Grit must not reach the polished rod of a damper under a car's bonnet. The cover is fixed to rod and tube and follows each stroke. Distances are in mm from the rod eye's centre, with the damper closed.

- Rod: 10 mm, with a neck between 14 and 17.7, which tapers down to 9 mm over its first 1.2 mm.
- Tube: 24 mm outside, mouth at 28.5, with a groove round it at 38.5 that is 1.6 mm wide and 0.5 mm deep.
- The rod moves out by 28.4 mm and back, with small fast strokes in between.
- The air inside must come and go, and water and grit must not be drawn in from the front.
- No clamps or tools at assembly: it goes over the rod first and is pushed onto the tube last.
- Oil mist, salt, -40 to 120 C.
- 100,000 a year.

Closed, only about 11 mm lie between the rod's neck and the tube's mouth; drawn out, about 39 mm. Folds bridge this without stretching the rubber: four of them, 3.1 mm apart, between 13 and 25.6 mm across, hold about 58 mm of wall. The wall is 0.85 mm thick, so it bends easily.

The boot is moulded in a low-temperature grade of HNBR round a core, and strips off it by stretching. Its behaviour at -40 C has to be tested. At the hot end this rubber stands oil, ozone and about 150 C. Plain NBR would fall short: it lasts at about 100 C, not 120 C, and ozone cracks it where it is stretched, as it is at both ends. HNBR costs several times as much by weight, but a boot takes only about 6 g.

Both ends hold by their own grip and are moulded 5 % under size. The collar, 3 mm long, sits in the rod's neck. The cuff covers 12.5 mm of the tube, and a small bead inside it catches the groove at 38.5. A thicker edge at the cuff's end resists tearing when it is pulled on.

A groove 2 mm wide runs the length of the cuff's inside. Air passes through it and leaves at the back, away from the rod.

CAD program (FreeCAD, mm):

```python
"""Boot, of low-temperature HNBR. Folds as they lie with the strut short. Collar and cuff are 5 % under size; they catch in the rod's neck and the tube's groove."""

import FreeCAD as App
import Part
from FreeCAD import Vector

TUBE_D = 24
TUBE_MOUTH = -28.5
BOOT_D, BOOT_T, FOLDS, FOLD_PITCH, FOLD_ROOT_D, BOOT_TOP, CUFF_END = 26, 0.85, 4, 3.1, 13, -14.7, -41
NECK_D = 9
BOOT_FIT, COLLAR_T, COLLAR_L, VENT_W = 0.95, 1.2, 3, 2
GUIDE_BEAD = -38.5

AXIS = Vector(0, 0, 1)

half, step, outside, bore_r = BOOT_T / 2, FOLD_PITCH / 2, BOOT_D / 2, BOOT_FIT * TUBE_D / 2
collar, crest, root, shoulder = BOOT_FIT * NECK_D / 2, outside - half - 0.2, FOLD_ROOT_D / 2 + half, BOOT_TOP - FOLDS * FOLD_PITCH
line = [(collar + COLLAR_T / 2, BOOT_TOP)]
for top in (BOOT_TOP - k * FOLD_PITCH for k in range(FOLDS)):
    line += [(crest, top), (crest, top - step), (root, top - step), (root, top - FOLD_PITCH)]
line += [(outside - half, shoulder), (outside - half, TUBE_MOUTH - 1)]
bead = [(bore_r, GUIDE_BEAD + 0.8), (bore_r - 0.3, GUIDE_BEAD), (bore_r, GUIDE_BEAD - 0.8)]

# all bends are square, so each arc's centre completes a square with its corner
bend = 0.75
points = [Vector(x, 0, z) for x, z in line]
edges, last = [], points[0]
for before, corner, after in zip(points, points[1:], points[2:]):
    start = corner + (before - corner).normalize() * bend
    end = corner + (after - corner).normalize() * bend
    centre = start + end - corner
    middle = centre + (corner - centre).normalize() * bend
    edges += [Part.LineSegment(last, start).toShape(), Part.Arc(start, middle, end).toShape()]
    last = end
edges.append(Part.LineSegment(last, points[-1]).toShape())

wall = Part.Wire(edges).makeOffset2D(half)
folds = Part.Face(wall.Wires[0]).revolve(Vector(0, 0, 0), AXIS, 360)

neck_base = Vector(0, 0, BOOT_TOP + half - COLLAR_L)
neck = Part.makeCylinder(collar + COLLAR_T, COLLAR_L, neck_base).cut(
    Part.makeCylinder(collar, COLLAR_L, neck_base)
)

corners = [(bore_r + 0.6, CUFF_END), (outside + 0.5, CUFF_END), (outside + 0.5, CUFF_END + 1), (outside, CUFF_END + 2.5),
           (outside, TUBE_MOUTH), (outside - half, TUBE_MOUTH), (bore_r, TUBE_MOUTH - 2), *bead, (bore_r, CUFF_END + 1)]
outline = Part.makePolygon([Vector(x, 0, z) for x, z in corners + corners[:1]])
cuff = Part.Face(outline).revolve(Vector(0, 0, 0), AXIS, 360)
rim = [e for e in cuff.Edges if isinstance(e.Curve, Part.Circle) and abs(e.Curve.Radius - outside - 0.5) < 1e-6]
cuff = cuff.makeFillet(0.4, rim)

# groove in the cuff that lets the folds breathe
vent = Part.makeBox(VENT_W, TUBE_D / 2 + 0.3, TUBE_MOUTH - CUFF_END, Vector(-VENT_W / 2, 0, CUFF_END))

result = folds.fuse(neck).fuse(cuff).removeSplitter().cut(vent).removeSplitter()
Part.show(result)
```
